In a robot vacuum a soft duct of thermoplastic rubber (TPE) with an air way 54 mm wide and 11 mm high ends at the dust bin, and this part must hold that end in the chassis wall and back its sealing flange, 1.1 mm thick and 4 mm wide all round, against the bin. From the air way's centre: the wall's opening is 10.7 mm high above it and open through the chassis underside, 16.5 mm below, where it is 77 mm wide, narrowing upward by 2.5° a side; ribs at both sides support the front, level with the wall's face above the opening, before which another 1.5 mm of height is free; the bin's face comes 2.4 mm behind the ribs, and in the chassis floor, 2.5 mm thick, the opening reaches 3.6 mm behind them; a bottom cover can press upward 6.7 mm behind the ribs, 18.3 mm below the centre. Suction and the bin load it with about 8 N, in dusty air, and 300,000 are needed a year.

The opening is closed at the top and open below, so the frame slides in from underneath and the cover keeps it there without screws.

It is an ABS plate, 1.6 mm thick: the 2.4 mm before the bin, less a 1.1 mm flange that is squeezed by about 0.3. Its edges follow the opening's 2.5° taper with 0.15 mm of play, so it runs free until it is home.

The window is 58 by 13.4 mm. That leaves 2 mm at the sides and 1.2 mm above and below for the duct's own wall, as the rubber is moulded onto the frame.

The ribs stop it moving forward. At the top a tongue, 20 mm wide, lies in front of the wall and stops it tipping toward the bin. At the bottom a heel of the same width reaches back under the chassis floor, to where the cover can hold it up.

CAD program (OpenSCAD, mm):

```openscad
/*
Inlet frame. The soft duct, a bellows, is moulded onto it. It slides into the chassis, and backs the flange that seals on the bin.

It is drawn upside down: z points to the floor, and y to the bin. The air way's centre is at x = -10, z = 57.5, and the plate's front at y = 7.4.
*/

$fn = 96;

DRAFT = 0.6;
SHUT_OFF = 2.5;
FLOOR = 71.5;  // the chassis floor's two faces
UNDER = 74;
INLET_X = [-37, 17];
INLET_Z = [52, 63];
INLET_FRAME_Y = [7.4, 9];  // the plate's front and back
INLET_RIM = [11.5, 5.2];  // the reach of the chassis wall's opening beside the air way (at the underside) and over it
INLET_FOOT = [-10, 14, UNDER + 1.6];

INLET_H = INLET_Z[1] - INLET_Z[0];
NECK = [2, 1.2];  // the bellows' wall within its frame

front = INLET_FRAME_Y[0];
back = INLET_FRAME_Y[1];
x = INLET_FOOT[0];
y = INLET_FOOT[1];
foot = INLET_FOOT[2];
top = INLET_Z[0] - INLET_RIM[1];

module rectangle(x0, x1, y0, y1, corner = 0) {
    offset(r = corner) offset(delta = -corner)
        translate([x0, y0]) square([x1 - x0, y1 - y0]);
}

// An outline drawn in x and z, run from y0 to y1.
module along_y(y0, y1) {
    translate([0, y0, 0]) rotate([90, 0, 0])
        mirror([0, 0, y1 > y0 ? 1 : 0])
            linear_extrude(abs(y1 - y0)) children();
}

// A block, true at y0 and narrowing on the way to y1.
module drafted_block(x0, x1, z0, z1, y0, y1, draft = DRAFT) {
    size = [x1 - x0, z1 - z0];
    inset = (y1 - y0) * tan(draft);
    translate([(x0 + x1) / 2, y0, (z0 + z1) / 2])
        rotate([90, 0, 0]) mirror([0, 0, 1])
            linear_extrude(y1 - y0, scale = [1 - 2 * inset / size[0], 1 - 2 * inset / size[1]])
                square(size, center = true);
}

// The seat of the bellows' frame, in x and z.
module inlet_window(inset) {
    top = INLET_Z[0] - INLET_RIM[1] + inset;
    wide = INLET_RIM[0] - inset;
    narrow = wide - (UNDER - top) * tan(SHUT_OFF);
    polygon([
        [INLET_X[0] - wide, UNDER],
        [INLET_X[0] - narrow, top],
        [INLET_X[1] + narrow, top],
        [INLET_X[1] + wide, UNDER]
    ]);
}

// The air way's section, grown sideways and in height.
module duct_ring(wide, high) {
    half = INLET_H / 2 + high;
    middle = (INLET_Z[0] + INLET_Z[1]) / 2;
    rectangle(INLET_X[0] - wide, INLET_X[1] + wide, middle - half, middle + half, 3 + high);
}

difference() {
    union() {
        along_y(front, back) inlet_window(0.15);
        // its tongue lies before the wall
        along_y(front, front - 1.5) rectangle(x - 10, x + 10, top - 1.3, top + 1.3);
        along_y(front, back + 1) rectangle(x - 10, x + 10, UNDER, foot);
        along_y(back + 1.75, back - 1) rectangle(x - 10, x + 10, FLOOR + 0.5, foot);
        // its heel lies under the floor
        drafted_block(x - 10, x + 10, UNDER, foot, back + 1.75, y + 2);
    }
    along_y(front - 1, back + 1) duct_ring(NECK[0], NECK[1]);
}
```
